- Moving part of a 5/2 air valve, 5 to 8 bar, up to 50 strokes a minute; 3,000 a year.
- Datum: middle port; y runs toward the pedal. Ports at 0, ±17.5 and ±35.
- It slides through six fixed O-rings, 10.82 × 1.78 in 14.2 mm grooves, to be squeezed 8 to 15%. Under air they stand at ±8.9, ±26.4 and ±43.9. Lips of 11.6 mm bore flank the rings.
- At rest 0 feeds -17.5 and +17.5 vents to +35. Trodden, 3.6 mm toward -y, 0 feeds +17.5 and -17.5 vents to -35. Each path at least 24 mm².
- Guide bush: 8 mm bore, from y 50 to 72; its inner face stops the spool at rest.
- The pedal's heel touches at y 78.5.
- Spring: 8.5 mm outside, seated at y -53, 27.5 mm long at rest, 66 to 88 N.

Fixed rings need a smooth, hard, round partner. Turned 6061, hard anodised and polished, gives that at low moving mass.

A diameter of 11 mm leaves 1.6 mm for the 1.78 mm cord, a 10% squeeze. Two waists, 7.5 mm across and 18 mm long, join neighbouring ports under a ring. Their centres at rest are 35.3 mm apart, to match where the air holds the rings, so both positions open equally: about 27 mm². The waists end in 45° ramps and the lands have a 1.2 mm radius, which lets them enter the rings without cutting.

The nose is 7.92 mm, with 0.08 mm of play in the bush, and its shoulder at y 50 is the rest stop. The tail ends at y -48, so 1.4 mm remains to the floor when trodden. A 9 mm pocket, 22.5 mm deep, houses most of the spring and keeps the valve short.

The part in build123d (millimetres):

```python
"""Spool."""

import math
from build123d import *

BLOCK_L = 112
END = BLOCK_L / 2
PITCH = 17.5
LEAD_IN = 1.5
END_PLAY = 0.15  # how far the air pushes the rings outward, away from the middle port
STROKE = 3.6
SPOOL_D, NOSE_D, NOSE_PLAY, EDGE = 11, 8, 0.08, 0.5
WAIST_D, WAIST_L, LAND_R = 7.5, 18, 1.2  # the lands enter the rings by a polished radius
WAISTS = (-PITCH - END_PLAY, PITCH + END_PLAY)  # the waists' centres at half stroke, midway between the rings as the air holds them
TAIL, LANDS_END = -48, 50
POCKET_D, POCKET_DEPTH = 9, 22.5
PIVOT_Y = 30.5
HEEL = (-4, -17.5)
HEEL_R = 4
NOSE = END + PIVOT_Y + HEEL[0] - HEEL_R


def slope(degrees):
    return math.tan(math.radians(degrees))


def spool_line():
    """The spool's outline (radius, y) from tail to nose, with sharp corners."""
    r, waist, nose = SPOOL_D / 2, WAIST_D / 2, (NOSE_D - NOSE_PLAY) / 2
    line = [(r - LEAD_IN * slope(15), TAIL), (r, TAIL + LEAD_IN)]
    for y in WAISTS:
        a, b, ramp = y + (STROKE - WAIST_L) / 2, y + (STROKE + WAIST_L) / 2, r - waist
        line += [(r, a), (waist, a + ramp), (waist, b - ramp), (r, b)]
    return line + [(r, LANDS_END - EDGE), (r - EDGE, LANDS_END), (nose, LANDS_END), (nose, NOSE - EDGE), (nose - EDGE, NOSE)]


floor = TAIL + POCKET_DEPTH
with BuildPart() as spool:
    with BuildSketch() as half:
        Polygon((0, floor), (POCKET_D / 2, floor), (POCKET_D / 2, TAIL), *spool_line(), (0, NOSE), align=None)
        fillet(half.vertices().group_by(Axis.X)[-1].sort_by(Axis.Y)[1:-1], LAND_R)
    revolve(axis=Axis.Y)

result = spool.part
```
